- Ends the right wing of a survey drone with an upswept, tapering tip, 374 mm along the span.
- Datum: inboard face; x aft from the leading edge there, y outboard, z up from the spar's axis.
- Inboard it matches an aerofoil of 149 mm chord and 19 mm thickness, with its leading edge at z -3.8.
- The aerodynamic shape is given: at y 374 the chord is 42 mm, the thickness 4 mm and the leading edge at x 196, z 61.9.
- The wing's 13 mm carbon spar enters at x 52, swept 3° aft, and ends 43 mm inside. It must be free to slide 3 mm further.
- The neighbouring length has a spigot 40 mm wide, 8 mm high and 8 mm long, from x 64 to 104 and centred on z 0, which follows the spar's sweep and is bonded in.
- Limit load: 32 N of lift, centred 160 mm from the inboard face.
- It may brush grass in a poor landing. 0 to 40 °C.
- Yearly need: 40, with no mould budget.

The lift makes 32 N x 0.16 m = 5.1 N·m at the inboard end, and only 43 mm of spar is there to take it. The peak pressure on the tube is about 6 x 5,100 / 43² / 13 = 1.3 MPa, which nylon carries easily. So the spar needs no extension into the curved part.

Sintered PA12 suits the swept, rising shape, which would otherwise need a mould. The skin is 1.2 mm. A sleeve surrounds the spar, with 0.15 mm of play a side and 3 mm of free depth. It is about 3 mm thick before, behind and above the tube, but the rising lower skin thins it underneath, from 2.6 mm at the inboard face to about 1.1 mm at the bore's end. Lift presses the tube's end on this thin floor. A strip of it 6 mm wide, held at its edges, sees 1.3 x 6² / (2 x 1.1²) = 19 MPa, against some 45 MPa that PA12 bears.

Beyond the tube a 4 mm web, swept 16° to follow the planform, takes over the bending. Two thin ribs with windows hold the section.

The hollow ends at y 260, and the last 114 mm are solid. At the very end two skins would leave a gap of only 1.6 mm, and solid nylon stands knocks better. Ahead of the web, powder leaves by an 8 mm hole in the inboard wall; behind it, by the spigot's socket, which is open to the inside.

The part in FreeCAD (millimetres):

```python
"""Right wing tip. The brief's datum lies at x 826, y 1010 here; z is the same."""

import math
import FreeCAD as App
import Part
from FreeCAD import Vector

TIP_WALL = 1.2
RIB, END_RIB = 1.2, 2.0
BOND = 0.15
CAMBER, TRAILING_EDGE = 0.03, 0.8
SADDLE = 18  # y at which the outer wing starts
TIP_START = 1010
OUTER_WING = [(SADDLE, 696, 1001, 19, 19, 0), (TIP_START, 826, 975, 9.5, 9.5, 0)]
WING_TIP = [OUTER_WING[-1], (1080, 843, 982, 8.5, 8.5, 2), (1180, 883, 1000, 7, 7, 11), (1283, 942, 1028, 5, 5, 31),
            (1384, 1022, 1064, 2, 2, 63)]
PANEL_JOINTS = (SADDLE, 370, 740, TIP_START)
OUTER_SPAR_X, OUTER_SPAR_SWEEP = 826, 3
PANEL_SPARS = {"Root spar": ((20, 16.1), 0, 520), "Outer spar": ((16, 13.1), 440, 800), "Tip spar": ((13, 11), 730, 1035)}
SPAR_END_PLAY = 3
SPAR_WEB = 4
TIP_WEB_SWEEP = 16
SPIGOT = 8
PANEL_SPIGOTS = dict(zip(PANEL_JOINTS[1:], ((860, 920, 14), (880, 926, 11), (890, 930, 8))))
TIP_RIBS, TIP_HOLLOW_END = {1100: (872, 935), 1190: (908, 955)}, 1270  # station: window


def sin(degrees):
    return math.sin(math.radians(degrees))


def cos(degrees):
    return math.cos(math.radians(degrees))


def row_at(rows, t):
    """The row at t, on smooth curves through the rows that never overshoot them."""
    rates = [[(v - u) / (b[0] - a[0]) for u, v in zip(a, b)] for a, b in zip(rows, rows[1:])]
    inner = [[2 * p * q / (p + q) if p * q > 0 else 0 for p, q in zip(a, b)] for a, b in zip(rates, rates[1:])]
    slopes = [rates[0], *inner, rates[-1]]
    k = min(max(sum(row[0] <= t for row in rows) - 1, 0), len(rows) - 2)
    step = rows[k + 1][0] - rows[k][0]
    f = (t - rows[k][0]) / step
    return [(1 - f) ** 2 * ((1 + 2 * f) * a + f * step * p) + f * f * ((3 - 2 * f) * b + (f - 1) * step * q)
            for a, b, p, q in zip(rows[k], rows[k + 1], slopes[k], slopes[k + 1])]


def spread(start, end, count):
    return [start + (end - start) * k / (count - 1) for k in range(count)]


def foil_point(u, lead, trail, over, under, camber):
    """u runs from -1 at the trailing edge, under the section and round its nose, to 1."""
    chord, f = trail - lead, u * u
    mean = 4 * camber * chord * (f * (1 - f) - 0.21)
    return Vector(lead + chord * f, 0, mean + 2.6 * (over if u > 0 else under) * u * (1 - f) + TRAILING_EDGE / 2 * u * f)


def foil(lead, trail, over, under, camber=0.0, wall=0.0):
    """An aerofoil in the XZ plane; with a wall, the outline inside that wall."""
    shape, end = (lead, trail, over, under, camber), 1.0
    while wall and (foil_point(end, *shape) - foil_point(-end, *shape)).z < 2 * wall + TRAILING_EDGE:
        end -= 0.001
    points = []
    for u in spread(-end, end, 21):
        along = foil_point(u + 0.001, *shape) - foil_point(u - 0.001, *shape)
        along.normalize()
        points.append(foil_point(u, *shape) + Vector(along.z, 0, -along.x) * wall)
    curve = Part.BSplineCurve()
    curve.interpolate(Points=points, Parameters=[float(k) for k in range(21)])
    return Part.Wire([curve.toShape(), Part.LineSegment(points[-1], points[0]).toShape()])


def wing_body(rows, start, end, count, wall=0.0):
    """The wing between two stations; with a wall, the room inside it."""
    stations = [row_at(rows, s) for s in spread(start, end, count)]
    sections = [foil(*shape, CAMBER, wall).translated(Vector(0, s, rise)) for s, *shape, rise in stations]
    return Part.makeLoft(sections, True, False, False, 8)


# The spar runs along y of this placement
OUTER_SPAR_AXIS = App.Placement(Vector(OUTER_SPAR_X, SADDLE + 1, 0), App.Rotation(Vector(0, 0, 1), -OUTER_SPAR_SWEEP))


def block(xs, ys, zs, place=App.Placement()):
    box = Part.makeBox(xs[1] - xs[0], ys[1] - ys[0], zs[1] - zs[0], Vector(xs[0], ys[0], zs[0]))
    return box.transformed(place.toMatrix())


def barrel(d, start, end, place):
    """A cylinder along y of the placement."""
    cylinder = Part.makeCylinder(d / 2, end - start, Vector(0, start, 0), Vector(0, 1, 0))
    return cylinder.transformed(place.toMatrix())


def slot(start, end, height, middle=0.0, grow=0.0):
    """A round-ended face in the XZ plane."""
    r = height / 2 + grow
    left, right = start - grow + r, end + grow - r
    top, bottom = middle + r, middle - r
    return Part.Face(Part.Wire([
        Part.LineSegment(Vector(left, 0, bottom), Vector(right, 0, bottom)).toShape(),
        Part.Arc(Vector(right, 0, bottom), Vector(right + r, 0, middle), Vector(right, 0, top)).toShape(),
        Part.LineSegment(Vector(right, 0, top), Vector(left, 0, top)).toShape(),
        Part.Arc(Vector(left, 0, top), Vector(left - r, 0, middle), Vector(left, 0, bottom)).toShape(),
    ]))


def shell(skin, room, ribs, cuts):
    """A printed shell: its skin, hollowed except for the ribs, with the cuts then made."""
    hollow = room.cut(ribs)
    piece = skin.cut(hollow)
    for tool in cuts:
        piece = piece.cut(tool)
    return piece.removeSplitter()


def rib_window(rows, s, start, end):
    """A lightening hole between two x that leaves a cap above and below."""
    _, lead, trail, over, under, rise = row_at(rows, s)
    places = [math.sqrt((x - lead) / (trail - lead)) for x in (start + 4, end - 4)]
    top = min(foil_point(u, lead, trail, over, under, CAMBER).z for u in places)
    bottom = max(foil_point(-u, lead, trail, over, under, CAMBER).z for u in places)
    return slot(start, end, min(top - bottom - 7, end - start - 2), (top + bottom) / 2 + rise)


def prism(face, start, end):
    """A face in the XZ plane, extruded from one y to another."""
    return face.translated(Vector(0, start, 0)).extrude(Vector(0, end - start, 0))


def outer_spar_x(s):
    return OUTER_SPAR_X + (s - SADDLE) * sin(OUTER_SPAR_SWEEP) / cos(OUTER_SPAR_SWEEP)


def make_right_wing_tip():
    (d, _), spar_start, spar_end = PANEL_SPARS["Tip spar"]

    ribs = []
    for s, span in TIP_RIBS.items():
        rib = block((500, 1100), (s - RIB / 2, s + RIB / 2), (-60, 60))
        ribs.append(rib.cut(prism(rib_window(WING_TIP, s, *span), s - 1, s + 1)))
    web_place = App.Placement(Vector(outer_spar_x(TIP_START), TIP_START, 0),
                              App.Rotation(Vector(0, 0, 1), -TIP_WEB_SWEEP))
    ribs.append(block((-SPAR_WEB / 2, SPAR_WEB / 2), (-5, 300), (-60, 60), web_place))
    ribs.append(block((-d / 2 - 3, d / 2 + 3), (spar_start, spar_end + SPAR_END_PLAY + END_RIB), (-30, 30),
                      OUTER_SPAR_AXIS))
    ribs.append(prism(slot(*PANEL_SPIGOTS[TIP_START], grow=END_RIB), TIP_START, TIP_START + SPIGOT))
    ribs = ribs[0].multiFuse(ribs[1:]).removeSplitter()

    spar_hole = barrel(d + 2 * BOND, spar_start, spar_end + SPAR_END_PLAY, OUTER_SPAR_AXIS)
    powder_way = barrel(8, -1, END_RIB + 1,
                        App.Placement(Vector(outer_spar_x(TIP_START) - 22, TIP_START, -1), App.Rotation()))
    reach = Vector(sin(OUTER_SPAR_SWEEP), cos(OUTER_SPAR_SWEEP), 0) * (SPIGOT + 1)
    socket = slot(*PANEL_SPIGOTS[TIP_START], grow=BOND).translated(Vector(0, TIP_START, 0) - reach).extrude(reach * 2)

    room = wing_body(WING_TIP, TIP_START + END_RIB, TIP_HOLLOW_END, 8, TIP_WALL)
    skin = wing_body(WING_TIP, TIP_START, WING_TIP[-1][0], 10)
    return shell(skin, room, ribs, [spar_hole, powder_way, socket])


result = make_right_wing_tip()
Part.show(result)
```
